An open-topped electronics box, 210 by 220 mm outside with 1.5 mm walls, needs a cover that keeps splashes out. From the box's centre and the height of its rim, four posts with M4 threads stand at x = ±72, y = ±93, and their tops are 4 mm above the rim. A ring of self-adhesive foam, 6 mm thick and 10 mm wide, goes under the cover, and the rim should press into it by 2 mm all round. The robot's hull walls are at x = ±110, and its deck lies 13.5 mm above the rim; each screw with its washer adds 3 mm on top of the cover. It comes off whenever the electronics are serviced. 40 robots a year, used outdoors.

The posts already set the gap: a flat cover lying on them leaves 4 mm for the 6 mm foam, which is the 2 mm squeeze asked for. Tightening the screws cannot crush the foam further. So the lid needs no folded edge or step, and it is a plain laser-cut sheet.

It measures 216 by 226 mm, 3 mm more than the box on every side. The rim then lands inside the foam ring and not on its outer edge, even if the lid sits a little askew. There are still 2 mm to each hull wall.

The sheet is 5052-H32, 1.5 mm thick and anodised. With the screws, the top comes to 4 + 1.5 + 3 = 8.5 mm above the rim, so the deck clears it by 5 mm. The corners have a 3 mm radius, and the four holes are 4.5 mm for M4. How evenly the sheet presses between the posts is to be tested with water.

CAD program (build123d, mm):

```python
"""Box lid. z = 0 is its underside, which lies on the posts, 4 mm above the box's rim."""

from build123d import *

THIN_T = 1.5
BOX = (210, 220, 114)
LID_OVERHANG = 3
LID = [size + 2 * LID_OVERHANG for size in BOX[:2]]
PLATE_SCREW_PITCH = (144, 186)
CLEAR = {3: 3.4, 4: 4.5, 5: 5.5, 6: 6.6, 8: 9, 10: 11}


def grid(pitch, at=(0, 0)):
    """The four corners of a hole pattern."""
    return [(at[0] + i * pitch[0] / 2, at[1] + j * pitch[1] / 2) for i in (-1, 1) for j in (-1, 1)]


def box_lid_blank():
    with BuildSketch() as blank:
        RectangleRounded(*LID, LID_OVERHANG)
        with Locations(*grid(PLATE_SCREW_PITCH)):
            Circle(CLEAR[4] / 2, mode=Mode.SUBTRACT)
    return blank.sketch


with BuildPart() as lid:
    extrude(box_lid_blank(), THIN_T)

result = lid.part
```
